This is the floor of a film drone's body, which holds four arms and the electronics. Datum: frame centre, x right, y to the tail.

- Arm keys, 24 x 14 mm and 4 mm deep, enter from above at (±49.1, ±48.2). Their length points outward at 29° to the x axis. Arm thickness varies by 0.2 mm.
- Two M3 clamp screws per arm, 12 mm either side of the key's centre, across the arm.
- M3 standoffs at (±30.5, 206), (±30.5, 148), (±65.5, ±32), (±35.5, −84) and (±15, −113).
- Controller boards at y −70, 0 and 70, with M3 squares of 30.5 and 20 mm.
- 30 mm battery straps at x ±30.5, y 126 and 169.
- A pilot's camera looks out ahead of y −128; keep that clear.
- Each arm bears on the plate with about 200 N.
- Low mass; used outdoors. 200 a year.

The plate has to locate four arms exactly and weigh little, so it is routed from 4 mm carbon sheet. That matches the depth of the keys, which end flush underneath.

Each mortise is 24.3 x 14.4 mm: 0.3 mm of play lengthwise and 0.4 across, where the arm's thickness varies. Round reliefs clear the corners for square keys, and a 0.4 mm chamfer on the upper side leads them in. About 7 mm of sheet closes the outer end of each mortise.

Screw holes are 3.2 mm, since every thread is in another piece. Both board patterns repeat at three places, so the builder chooses the layout. The front edge stops at y −124, out of the pilot's view.

Behind the arms the plate narrows to a 69 mm tail, just wide enough for standoffs and 33 mm strap slots. A round and a crescent opening lighten it, with a 6 mm rib between them.

The model, in CadQuery:

```python
"""Bottom plate. Floor of the electronics bay; it ends short of the nose, clear of the pilot's view."""

import math
import cadquery as cq

SHEET = 4  # thickness of the plate
PLAY = 0.3  # of a routed key or tenon in its mortise
ARM_PLAY = 0.4  # across an arm, whose sheet varies by 0.2
LEAD_IN = 0.4
RELIEF_R = 1.2  # inside corners of the plates, for a 2 mm cutter
RELIEF_BITE = 0.1  # a relief goes this far past its corner
M3_CLEAR = 3.2
DIAGONAL = 490
DIAGONAL_ANGLE = 33.3  # from the cross axis
MOTOR_X = DIAGONAL / 2 * math.cos(math.radians(DIAGONAL_ANGLE))
MOTOR_Y = DIAGONAL / 2 * math.sin(math.radians(DIAGONAL_ANGLE))
ARM_ANGLE = 29
SIDES = (1, -1)
CORNERS = [(1, -1), (1, 1), (-1, -1), (-1, 1)]
ARM_T = 14
KEY_OUTER, KEY_INNER = -166, -190
BODY_HALF, TAIL_HALF, NOSE_HALF = 70.5, 34.7, 40
TAIL_Y = 210
CHEEK, FRONT_LOBE = (NOSE_HALF, -92, 15), (62, -78, 10)
CHIN = (22, -124, 6)  # front corners of the bottom plate
HAUNCH, TAIL_ROOT = (45, 4), (101, 10)  # X and radius, Y and radius
ROOT_EDGE = -158  # along the arm: a bridge of 7 closes each mortise
LOBE_X, LOBE_Y, LOBE_R = 60, 84.5, 9
ROOT_SCREW_SIDE = 12  # from the key's centre, across the arm
TAIL_POST_X = 30.5
NOSE_POST = (15, -113)  # the builder's printed holder for the pilot's camera slips over these standoffs
WAIST_POST, CHEEK_POST, TAIL_POST_Y = (65.5, 32), (35.5, -84), (206, 148)
POSTS = [*[(TAIL_POST_X, y) for y in TAIL_POST_Y], WAIST_POST, (WAIST_POST[0], -WAIST_POST[1]), CHEEK_POST, NOSE_POST]
STRAP_SLOT, STRAP_SLOT_Y = (33, 3.5), (126, 169)
TAIL_HOLE_D, TAIL_HOLE_Y, TAIL_RIB = 43, (179.5, 148), 6
STACK_Y, STACK_PATTERNS = (-70, 0, 70), (30.5, 20)  # M3 squares of controller boards


def polar(centre, radius, angle):
    return centre[0] + radius * math.cos(math.radians(angle)), centre[1] + radius * math.sin(math.radians(angle))


def on_arm(along, across, corner=(1, 1)):
    """Plan position of a point beside an arm; across counts away from the x axis."""
    x, y = polar(polar((MOTOR_X, MOTOR_Y), along, ARM_ANGLE), across, ARM_ANGLE + 90)
    return x * corner[0], y * corner[1]


def both_sides(points):
    return [(side * x, y) for x, y in points for side in SIDES]


def mirrored(half):
    """The corners of a whole outline from those right of its centre line."""
    return half + [(-c[0], *c[1:]) for c in reversed(half) if c[0]]


def outline(corners):
    """A plate through corners (x, y, radius)."""
    body = cq.Workplane("XY").polyline([c[:2] for c in corners]).close().extrude(SHEET)
    for x, y, radius in corners:
        body = body.edges("|Z").edges(cq.selectors.NearestToPointSelector((x, y, SHEET / 2))).fillet(radius)
    return body


def root_edge(x):
    edge_x, edge_y = on_arm(ROOT_EDGE, 0)
    return edge_y - (x - edge_x) / math.tan(math.radians(ARM_ANGLE))


KEY_MID = (KEY_OUTER + KEY_INNER) / 2
MORTISES = [on_arm(KEY_MID, 0, corner) for corner in CORNERS]
ROOT_SCREWS = [on_arm(KEY_MID, side * ROOT_SCREW_SIDE, corner) for corner in CORNERS for side in SIDES]

plate = outline(mirrored([
    CHIN, CHEEK, FRONT_LOBE, (FRONT_LOBE[0], -root_edge(FRONT_LOBE[0]), 10), (BODY_HALF, -root_edge(BODY_HALF), 6),
    (BODY_HALF, root_edge(BODY_HALF), 6), (LOBE_X, root_edge(LOBE_X), 10), (LOBE_X, LOBE_Y, LOBE_R), (HAUNCH[0], LOBE_Y, HAUNCH[1]),
    (TAIL_HALF, *TAIL_ROOT), (TAIL_HALF, TAIL_Y, 4)]))

# Mortises, with a round relief in each corner
x, y = (KEY_OUTER - KEY_INNER + PLAY) / 2, (ARM_T + ARM_PLAY) / 2
inset = (RELIEF_R - RELIEF_BITE) / math.sqrt(2)  # of a relief's centre from both sides
reach = inset + math.sqrt(RELIEF_R**2 - inset**2)  # from the corner to where the relief leaves a side
bite = RELIEF_BITE / math.sqrt(2)
mortise = (
    cq.Workplane("XY")
    .moveTo(x - reach, -y)
    .threePointArc((x + bite, -y - bite), (x, -y + reach))
    .lineTo(x, y - reach)
    .threePointArc((x + bite, y + bite), (x - reach, y))
    .lineTo(-x + reach, y)
    .threePointArc((-x - bite, y + bite), (-x, y - reach))
    .lineTo(-x, -y + reach)
    .threePointArc((-x - bite, -y - bite), (-x + reach, -y))
    .close()
    .extrude(SHEET)
)
for at, (sx, sy) in zip(MORTISES, CORNERS):
    plate = plate.cut(mortise.rotate((0, 0, 0), (0, 0, 1), sx * sy * ARM_ANGLE).translate((*at, 0)))
mouths = [edge for wire in plate.faces(">Z").val().innerWires() for edge in wire.Edges()]
plate = plate.newObject(mouths).chamfer(LEAD_IN)

# Strap slots, and a round and a crescent opening in the tail
plate = plate.cut(
    cq.Workplane("XY").pushPoints(both_sides([(TAIL_POST_X, y) for y in STRAP_SLOT_Y])).slot2D(*STRAP_SLOT, 90).extrude(SHEET)
)
crescent_y, round_y = TAIL_HOLE_Y
plate = plate.cut(cq.Workplane("XY").center(0, round_y).circle(TAIL_HOLE_D / 2).extrude(SHEET))
crescent = (
    cq.Workplane("XY").center(0, crescent_y).circle(TAIL_HOLE_D / 2).extrude(SHEET)
    .cut(cq.Workplane("XY").center(0, round_y).circle(TAIL_HOLE_D / 2 + TAIL_RIB).extrude(SHEET))
    .edges("|Z").edges("<Y").fillet(1.6)
)
plate = plate.cut(crescent)

# Screw holes
plate = plate.cut(cq.Workplane("XY").pushPoints(both_sides(POSTS) + ROOT_SCREWS).circle(M3_CLEAR / 2).extrude(SHEET))
for pattern in STACK_PATTERNS:
    for y in STACK_Y:
        plate = plate.cut(
            cq.Workplane("XY", origin=(0, y, 0)).rarray(pattern, pattern, 2, 2).circle(M3_CLEAR / 2).extrude(SHEET)
        )

result = plate
```
